- Each robot has two, so 600 a year. They hold the top of its frame together and carry the load deck.
- Measured from the robot's middle along the rod: frame plates at 40 to 43 mm with 8.1 mm holes, deck supports at 51 to 59 mm with 8.1 mm holes, side plates from 80 mm outward, the same on both sides.
- Sleeves of 8.2 mm bore fill the gaps between them. The whole row must be squeezed tight between the side plates.
- M5 × 16 screws with 1 mm washers come in through the side plates, which are 5 mm thick.
- Load: 400 N down on each deck support when all the weight sits over one rod.
- The side plates come off for repairs.

The holes call for an 8 mm rod, and bright stainless bar comes in that size. It only needs cutting, facing and a thread in each end, and steel threads stand being undone for repairs.

The length matters most. The side plates are 160 mm apart, and I make the rod 159 mm. With half a millimetre missing at each end, the rod never keeps the plates off the sleeves. The first screw to be tightened can draw the rod against its own plate, but then a full millimetre is free at the other end, and the second screw squeezes the whole row.

The deck support pushes 12 mm outboard of the frame plate's face and 25 mm from the side plate. That bends the rod with 400 × 12 × 25 / 37 = 3,240 N mm, or 65 MPa on an 8 mm round, about a quarter of yield.

The M5 threads are 13 mm deep. The screws use 9 to 10 mm of that, depending on which is tightened first, so they can't bottom. A 0.4 mm chamfer helps the rod through the row.

The part in build123d (millimetres):

```python
"""Tie rod."""

import math
from build123d import *

PITCH = {2.5: 0.45, 3: 0.5, 4: 0.7, 5: 0.8, 6: 1.0, 8: 1.25, 16: 1.5}
LEAD = 0.4  # lead-in chamfer
SIDE_W = 80
ROD_D = 8
DOWN = (Align.CENTER, Align.CENTER, Align.MAX)


def chamfered(corners):
    """A turned outline from (r, z) corners; a third number breaks that corner."""
    points = []
    for k, (r, z, *size) in enumerate(corners):
        for other in (corners[k - 1], corners[(k + 1) % len(corners)]) if size else ():
            run = math.dist((r, z), other[:2])
            points.append((r + (other[0] - r) * size[0] / run, z + (other[1] - z) * size[0] / run))
        points += [] if size else [(r, z)]
    return points


def half_section(corners):
    with BuildSketch(Plane.XZ) as section:
        with BuildLine():
            Polyline(*chamfered(corners), close=True)
        make_face()
    return section.sketch


def on(z, points, down=False):
    """Places for holes that enter at height z, from above or from below."""
    return [Pos(x, y, z) * Rot(180 * down, 0, 0) for x, y in points]


def bore(places, d, depth, lead=0.0):
    with Locations(*places):
        Cylinder(d / 2, depth, align=DOWN, mode=Mode.SUBTRACT)
        if lead:
            Cone(d / 2, d / 2 + lead, lead, align=DOWN, mode=Mode.SUBTRACT)


def drill_depth(d, depth):
    return round(depth + 1.75 * PITCH[d], 1)


def tapped(places, d, depth):
    """Blind threads, with the tapping drill's run-out."""
    bore(places, d, depth)
    bore(places, d - PITCH[d], drill_depth(d, depth))


TIE_HALF = SIDE_W - 0.5
TIE_TAP = 13
TIE_ROD = [(0, -TIE_HALF), (ROD_D / 2, -TIE_HALF, LEAD), (ROD_D / 2, TIE_HALF, LEAD), (0, TIE_HALF)]

with BuildPart() as rod:
    revolve(half_section(TIE_ROD), Axis.Z)
    tapped(on(TIE_HALF, [(0, 0)]) + on(-TIE_HALF, [(0, 0)], down=True), 5, TIE_TAP)

result = rod.part
```
